Four of these uprights hold the palm of a tabletop robotic hand above its foot, so 20 are needed a year. Each joins two flat plates, 3 mm thick, whose facing sides must end up 56 mm apart and parallel. In both plates it enters a slot of 13.3 × 3.3 mm, centred 26.5 mm from the stand's axis with the long side square to the radius. The upper plate has a radius of 34 mm, and the leg should stay beneath it; the middle must stay open for a bolt head. The hand and its load weigh about 0.8 kg, with their common centre up to 75 mm off the axis to any side, indoors and dry.

The spacing of the plates has to come from the leg itself, without a jig. So it is a flat strip with shoulders, laser-cut from 3 mm plywood: the body is 56 mm long between shoulders, and a tenon 13 mm wide and 3 mm long at each end fills the plate's thickness.

The body is 22 mm wide, which leaves a shoulder of 4.5 mm on each side of the tenon to square the leg to the plate while the glue sets. Its outer corners lie 30 mm from the axis, inside the upper plate's 34 mm. Strength is no issue: the offset adds 8 N × 75 ÷ 53 mm = 11 N to a leg's own 2 N, and 13 N on shoulders of 27 mm² is 0.5 MPa.

Tenon corners are bevelled 0.4 mm to find their slots. Both ends are alike, so a leg cannot be fitted upside down.

The model, in build123d:

```python
"""Leg, drawn lying flat: its height runs along X, centred on the origin, and its thickness up from z = 0."""

from build123d import *

LEAD_IN = 0.4
HUB_T = 4
HUB_TOP = 72
HUB_BOSS_H = 6
PLY = 3
LEG_W = 22
TENON_W = 13
TOP_Z = HUB_TOP - HUB_T - HUB_BOSS_H - PLY
LEG_H = TOP_Z - PLY

with BuildPart() as part:
    with BuildSketch() as outline:
        Rectangle(LEG_H + 2 * PLY, TENON_W)
        chamfer(outline.vertices(), LEAD_IN)
        Rectangle(LEG_H, LEG_W)
    extrude(amount=PLY)

result = part.part
```
